Each driven wheel of a small robot car has a plastic gearmotor that hangs under a 3 mm plate. Design the piece between the two. Heights are measured down from the plate's underside.

- The plate has two 3.2 mm holes, 8.5 mm apart in the direction of travel. Screws come from above.
- The gearbox stands upright, with its flat inner face towards the part. Two 3.1 mm holes run through its 18.8 mm thickness, at 3.25 and 20.75 mm down, midway between the plate's holes in the direction of travel. A 4 mm peg stands 2 mm proud of the inner face, 12 mm down and 9.5 mm ahead of those holes.
- The wheel's axle lies 12 mm down and 20.5 mm ahead of those holes. The wheel's centre is 34.8 mm outside the gearbox's inner face.
- Worst load: 23 N upward at the wheel, when someone leans on the car.
- Pupils take the joint apart repeatedly.
- 4,000 a year, for dry rooms.

Threads that pupils undo again and again should be in metal, so this is a block of 6061-T6. It is sawn 25 mm long from 6 x 14 mm flat bar. The sawn top is faced as the seat and tapped, then two cross holes are drilled. The 14 mm width stops 0.5 mm short of the gearbox's peg, so wider bar won't do.

The wheel load acts 34.8 + 3 = 37.8 mm from the block's middle: 23 x 37.8 = 870 N mm. At the upper cross hole that bends the block to about 14 MPa. The axle's 20.5 mm offset adds about 3 MPa, and the sum is far below yield. The seat is only 6 mm wide, and the load tips the block about the seat's outer edge. The screws hold with a 3 mm lever and share 23 x 34.8 / 3 = 267 N. M3 threads in aluminium carry that.

The threads are 7 mm deep in 9 mm holes. They pass on either side of the upper cross hole with 1.15 mm of metal between. The 3.2 mm cross holes go right through, so long screws clamp gearbox and block together.

CAD program (build123d, mm):

```python
"""Motor mount. Hangs from z = 0"""

from build123d import *

M3_HOLE = 3.2
WHEEL_D = 65
AXLE_Z = WHEEL_D / 2
LOWER_Z = AXLE_Z + 12
TT_HY = 17.5
MOUNT_T, MOUNT_W, MOUNT_H, MOUNT_PITCH, MOUNT_TAP, MOUNT_DRILL = 6, 14, 25, 8.5, 7, 9
MOUNT_HOLES = [LOWER_Z - AXLE_Z + k * TT_HY / 2 for k in (-1, 1)]
DOWN = (Align.CENTER, Align.CENTER, Align.MAX)
CUT = Mode.SUBTRACT

with BuildPart() as mount:
    Box(MOUNT_T, MOUNT_W, MOUNT_H, align=DOWN)
    with GridLocations(0, MOUNT_PITCH, 1, 2):  # tapped M3
        Cylinder(1.5, MOUNT_TAP, align=DOWN, mode=CUT)
        Cylinder(1.25, MOUNT_DRILL, align=DOWN, mode=CUT)
    with BuildSketch(Plane.YZ):  # the TT gearmotor's two holes
        with Locations(*[(0, -z) for z in MOUNT_HOLES]):
            Circle(M3_HOLE / 2)
    extrude(amount=MOUNT_T, both=True, mode=CUT)

result = mount.part
```
